- Where it sits: on each end of a fixed hinge shaft, between a steel plate keyed to the shaft and the upright ear of the instrument's frame.
- Shaft: 9.98 mm, with two flats 7 mm apart along this stretch.
- Measured from the middle of the shaft, the plate's outer face is at 76.7 mm and the ear's inner face at 109 mm.
- An M4 screw in the shaft's end pulls the ear inward with up to 2 kN. The part passes this to the plate, which rests on a shoulder of the shaft.
- The ear has a slot 7.1 mm wide, open upward from the shaft.
- Three leads are tied down on one of the two parts with a 1 mm thick strap, and run on over its end at the ear.
- A plastic wall, 105 to 108 mm from the middle, straddles the shaft and leaves a radius of 9 mm free below its axis.
- 8,000 a year.

This is a spacer in compression, and its length is the one size that matters: 109 - 76.7 = 32.3 mm. Cut square from aluminium tube, it needs no other work than deburring at both ends, so that they seat flat and don't chafe the leads.

The tube is 13 mm outside and 10.6 mm inside. The bore passes the shaft with 0.3 mm a side, so it slides on over the flats. The end face has 44 mm², of which the ear's slot takes about 9. The screw's 2 kN then gives 2,000 / 35 = 57 MPa, well below the yield of 6063-T6.

The outside is a plain cylinder, so the leads lie on a round surface and not on the edges of the shaft's flats. At a radius of 6.5 mm it clears the plastic wall by 2.5 mm.

The model, in OpenSCAD:

```openscad
// Sleeve, along z. Its end on the steel plate, 76.7 from the middle of the shaft, lies on z = 0.

$fn = 96;

BRIDGE_T = 2;
EAR_X = 111;
CAM_X = 73.7;
CAM_T = 3;
SLEEVE = [13, 10.6, EAR_X - BRIDGE_T - CAM_X - CAM_T];  // outer, inner, high

eps = 0.01;

module ring(outer, inner, high, start = 0) {
    translate([0, 0, start])
        difference() {
            cylinder(d = outer, h = high);
            translate([0, 0, -eps])
                cylinder(d = inner, h = high + 2 * eps);
        }
}

ring(SLEEVE[0], SLEEVE[1], SLEEVE[2]);
```
